An inspection trolley has a camera that looks back along the track. Its post stands to one side of the trolley, and this part carries the camera from the post to the middle.

- Post: Ø22, upright, with an M8 thread in its flat top, 100 mm from the trolley's middle.
- Camera: hangs below the part from an M19 × 1 neck, 22 mm long, held by a nut 4 mm high and 22 mm across flats. Its body is Ø34 under the neck. Its axis must come within 10 mm of the trolley's middle.
- The camera must turn about its neck, and the part about the post, for aiming.
- Load: a 150 g camera, counted double for rail joints.
- Rain and sun.
- Six a year.

A flat strip is enough, because the post's top and the camera's seat can share one plane. It is laser cut from 5 mm 6061-T6, with no bend and no thread.

The holes are 92 mm apart, which puts the camera 8 mm from the middle. One is Ø9 for the M8 screw, the other Ø19.2 for the camera's neck. The strip is 32 wide with full round ends, so no corner sticks out when it is turned.

The doubled weight is 2.9 N, and it bends the strip by 0.27 N·m at the post. Across the Ø9 hole, 23 × 5 mm remains, so the stress is about 3 MPa.

A single screw allows the arm to be aimed. The price is that only friction holds its direction, so after a hard knock it must be aimed again.

CAD program (FreeCAD, mm):

```python
"""Rear camera arm."""

import FreeCAD as App
import Part
from FreeCAD import Vector

BUTTON_HOLE = 19.2
REAR_ARM_L = 92
CLEAR = {3: 3.4, 4: 4.5, 5: 5.5, 6: 6.6, 8: 9, 12: 13}


def pierce(sketch, d, spots):
    """Round holes in the sketch that is being drawn."""
    for x, y in spots:
        circle = Part.Circle(Vector(x, y, 0), Vector(0, 0, 1), d / 2)
        sketch = sketch.cut(Part.Face(Part.Wire(circle.toShape())))
    return sketch


HOLDER_T = 5

r = 32 / 2
outline = Part.Wire([
    Part.Arc(Vector(0, -r, 0), Vector(r, 0, 0), Vector(0, r, 0)).toShape(),
    Part.LineSegment(Vector(0, r, 0), Vector(-REAR_ARM_L, r, 0)).toShape(),
    Part.Arc(Vector(-REAR_ARM_L, r, 0), Vector(-REAR_ARM_L - r, 0, 0), Vector(-REAR_ARM_L, -r, 0)).toShape(),
    Part.LineSegment(Vector(-REAR_ARM_L, -r, 0), Vector(0, -r, 0)).toShape(),
])
sketch = Part.Face(outline)
sketch = pierce(sketch, CLEAR[8], [(0, 0)])
sketch = pierce(sketch, BUTTON_HOLE, [(-REAR_ARM_L, 0)])
arm = sketch.extrude(Vector(0, 0, HOLDER_T))

result = arm
Part.show(result)
```
